At each corner of a drone's frame one piece joins two beams and holds a rotor arm. Datum: frame centre at the beams' mid-height; x outward, y toward the nearer end, in mm.

- Side beam: x 139 to 169, ending at y 273. M4 threads top and bottom at x 147 and 161, y 208 and 262.
- End beam: y 243 to 273, ending at x 138.6. M5 bolts at (104, 251), (116, 260); 6 mm spring pins at (104, 265), (128, 251).
- Both beams are 59 high there.
- Arm: spigot 43.95 x 50 behind a 66 collar. The collar's face is centred on (226.8, 222.4); the axis is level, 22° from x toward y. A vertical M5 bolt crosses it 40 behind the face.
- Arm leads, in a 36 bore, go on into the side beam.
- A cover screw, M4, at (154, 243).
- Load: 360 N upward, 860 out along the arm.
- 1,200 a year, for left and right corners.

The arm brings 360 N x 0.86 m = 310 N m into the corner, and the spigot's seat must be true to both beams. I mill the bracket from solid 6061, so that seat and fork belong to one piece.

It is 66 mm high, like the arm's collar. A 59.1 mm fork leaves cheeks of 3.45 mm above and below the beams. The shape is the same either way up, so one part serves left and right corners.

The 44 mm seat is 51 mm deep, so the collar bears before the spigot bottoms. A 36 mm bore carries on for the leads. The cross bolt's hole is reamed to 5.1 mm, because it sets the arm's angle.

A 32 mm deep pocket takes weight out of the block beside the seat. It starts at y 238, which leaves 2.1 mm of wall to the seat. A gusset fills the inner corner of the cheeks.

The model, in CadQuery:

```python
"""Corner bracket. One piece for all four corners: it is the same either way up. Its origin is the frame's centre."""

import math
import cadquery as cq


def sin(angle):
    return math.sin(math.radians(angle))


def cos(angle):
    return math.cos(math.radians(angle))


def tan(angle):
    return math.tan(math.radians(angle))


CLEAR = {3: 3.4, 4: 4.5, 5: 5.5, 6: 6.6}
WHEELBASE, DIAGONAL_ANGLE = 2320, 28
SWEEP, LONG_ARM = 22, 860
ROOT_X = WHEELBASE / 2 * cos(DIAGONAL_ANGLE) - LONG_ARM * cos(SWEEP)
ROOT_Y = WHEELBASE / 2 * sin(DIAGONAL_ANGLE) - LONG_ARM * sin(SWEEP)
BEAM_W = 30
LAND_H = 59
LEAD_IN = 0.8
BEAM_X, FRAME_Y = 154, 273
BEAM_IN, BEAM_OUT = BEAM_X - BEAM_W / 2, BEAM_X + BEAM_W / 2
END_BEAM_Y = FRAME_Y - BEAM_W / 2
BRACKET_H, FORK_PLAY = 66, 0.05
BRACKET_NEAR, BRACKET_R = 37, 6  # from the arm's axis to the flank on its -y side
CHEEK_X, CHEEK_Y = 94, 195
GUSSET = (30, 15)  # in the corner of the cheeks
BRACKET_POCKET = (238, 269, 32, 54, 10.5)  # from y, to y, depth, height, corner radius; it keeps clear of the arm's seat
CHEEK_SCREWS = [(x, y) for y in (208, 262) for x in (147, 161)]
END_PINS = [(104, END_BEAM_Y + 7), (128, END_BEAM_Y - 7)]  # they carry an arm's moment, 2.4 kN each
END_BOLTS = [(104, END_BEAM_Y - 7), (116, END_BEAM_Y + 2)]  # clear of the cheek's root and its outer edge, where the stress is highest
WELL_AT = (BEAM_X, 243)
SPIGOT_D = 44
SPIGOT_L = 50
STUB_BORE = 36
SIDE_BOLT_S = -40
FITTED_HOLE = 5.1  # reamed for the M5 cross bolts, which clock the arms
DOME_AT = (ROOT_X + SIDE_BOLT_S * cos(SWEEP), ROOT_Y + SIDE_BOLT_S * sin(SWEEP))

SPRING_PIN_D = 6  # nominal diameter: that of the drilled hole
END_FIXINGS = ((CLEAR[5], END_BOLTS), (SPRING_PIN_D, END_PINS))


def bracket_outline():
    far = (FRAME_Y - ROOT_Y) / cos(SWEEP)
    near = (ROOT_X + BRACKET_NEAR * sin(SWEEP), ROOT_Y - BRACKET_NEAR * cos(SWEEP))
    wall, inner = BEAM_OUT + FORK_PLAY, FRAME_Y - BEAM_W
    points = [(wall, near[1] - (near[0] - wall) * tan(SWEEP)), near, (ROOT_X - far * sin(SWEEP), FRAME_Y), (CHEEK_X, FRAME_Y), (CHEEK_X, inner),
              (BEAM_IN - GUSSET[0], inner), (BEAM_IN, inner - GUSSET[1]), (BEAM_IN, CHEEK_Y), (wall, CHEEK_Y)]
    return cq.Sketch().polygon(points + points[:1]).vertices().fillet(BRACKET_R + 0.5)


BRACKET_HOLES = ((CLEAR[4], CHEEK_SCREWS + [WELL_AT]), *END_FIXINGS, (FITTED_HOLE, [DOME_AT]))
FORK_HALF = LAND_H / 2 + FORK_PLAY
# x runs across the bracket's face, y along the arm's axis into the bracket
SOCKET_PLANE = cq.Plane(origin=(ROOT_X, ROOT_Y, 0), xDir=(-sin(SWEEP), cos(SWEEP), 0), normal=(0, 0, 1))
BRACKET_SEAT, BRACKET_WAY = SPIGOT_L + 1, 72

y0, y1, depth, height, radius = BRACKET_POCKET
bracket = cq.Workplane("XY").placeSketch(bracket_outline()).extrude(BRACKET_H / 2, both=True)

fork = [(CHEEK_X, FORK_HALF + LEAD_IN), (CHEEK_X + LEAD_IN, FORK_HALF), (BEAM_OUT + FORK_PLAY, FORK_HALF)]
bracket = bracket.cut(
    cq.Workplane("XZ").polyline(fork + [(x, -z) for x, z in fork[::-1]]).close().extrude(-FRAME_Y - 1)
)

pocket = (
    cq.Workplane("YZ", origin=(BEAM_OUT, (y0 + y1) / 2, 0))
    .rect(y1 - y0, height)
    .extrude(depth)
    .edges("|X")
    .fillet(radius)
)
bracket = bracket.cut(pocket)

socket = (
    cq.Workplane(SOCKET_PLANE)
    .polyline([
        (0, 0),
        (SPIGOT_D / 2 + 0.6, 0),
        (SPIGOT_D / 2, 0.6),
        (SPIGOT_D / 2, BRACKET_SEAT),
        (STUB_BORE / 2, BRACKET_SEAT),
        (STUB_BORE / 2, BRACKET_WAY),
        (0, BRACKET_WAY),
    ])
    .close()
    .revolve(360, (0, 0, 0), (0, 1, 0))
)
bracket = bracket.cut(socket)

for d, places in BRACKET_HOLES:
    bracket = bracket.cut(
        cq.Workplane("XY", origin=(0, 0, BRACKET_H / 2)).pushPoints(places).circle(d / 2).extrude(-BRACKET_H - 1)
    )

result = bracket
```
